An air-borne carriage has no brake, so in transport something must tie it to its base.

- Datum: x = 0 at the side of the base's foot, y = 0 at the carriage's end face at mid travel. All threads are M6 and at one height.
- The foot's side has threads at y = 20 and y = 48.
- The carriage's end face has a thread at x = 16.
- Over the lock the base's wing juts out 45 mm from the foot's side, its underside 14 mm above the middle of the threads.
- Load: 40 kg at 2 g along the travel, about 800 N.
- In service the part is parked on a plate with two M6 threads 28 mm apart, and no screw may get lost.
- A user must notice at once that it is fitted.
- Needed: 80 a year.

Two faces at right angles call for an angle. I saw 18 mm lengths from 6061-T6 stock, 57.15 x 31.75 x 6.35 mm, so only holes remain to be drilled.

The long leg lies on the foot and has two 6.6 mm holes, 28 mm apart. The same pair fits the parking plate. The short leg lies on the carriage's end face, with one 6.6 mm hole 16 mm from the foot.

The load acts 12.8 mm from the middle of the long leg, which gives 800 x 12.8 = 10.2 N·m. At the first hole the section is 11.4 x 6.35 mm; bending and pull together make about 145 MPa there, below the alloy's yield.

A fourth hole, threaded M6 in the short leg, stores the carriage screw while the lock is parked. Red anodising alone doesn't make a fitted lock plain to see: it reaches 31.75 mm from the foot and the wing above it 45 mm, so from above it is hidden. So I add a bought red streamer, 150 mm long, with a metal eyelet under the head of the foot screw at y = 48. It takes about 40 mm to reach the wing's edge, and the other 110 mm shows beyond it; it comes off when the lock is parked.

The model, in FreeCAD, of the angle alone:

```python
"""Shipping lock."""

import FreeCAD as App
import Part
from FreeCAD import Vector

LOCK_W = 31.75
LOCK_L = 57.15
LOCK_T = 6.35
LOCK_H = 18
LOCK_X, LOCK_PARK_X, LOCK_Y, LOCK_PITCH = 16, 26, 34, 28
CLEAR = {3: 3.4, 4: 4.5, 5: 5.5, 6: 6.6}
LEFT = Vector(-1, 0, 0)
FRONT = Vector(0, -1, 0)
SIDES = (-1, 1)

# at, along, d, depth
LOCK_BORES = ([Vector(LOCK_T, LOCK_Y + s * LOCK_PITCH / 2, 0) for s in SIDES], LEFT, CLEAR[6], LOCK_T)  # foot screws; the outer one also holds the red streamer
LOCK_PARK = ([Vector(LOCK_PARK_X, LOCK_T, 0)], FRONT, 6, LOCK_T)  # parked carriage screw, M6 thread
LOCK_KEEPER = ([Vector(LOCK_X, LOCK_T, 0)], FRONT, CLEAR[6], LOCK_T)  # carriage screw
LOCK_HOLES = [LOCK_BORES, LOCK_PARK, LOCK_KEEPER]


def drill(part, table):
    """Cuts a table of holes into the part."""
    for at, along, d, depth in table:
        for p in at:
            part = part.cut(Part.makeCylinder(d / 2, depth, p, along))
    return part


corner = Vector(0, 0, -LOCK_H / 2)
lock = Part.makeBox(LOCK_W, LOCK_T, LOCK_H, corner)
lock = lock.fuse(Part.makeBox(LOCK_T, LOCK_L, LOCK_H, corner)).removeSplitter()
lock = drill(lock, LOCK_HOLES)

result = lock
Part.show(result)
```
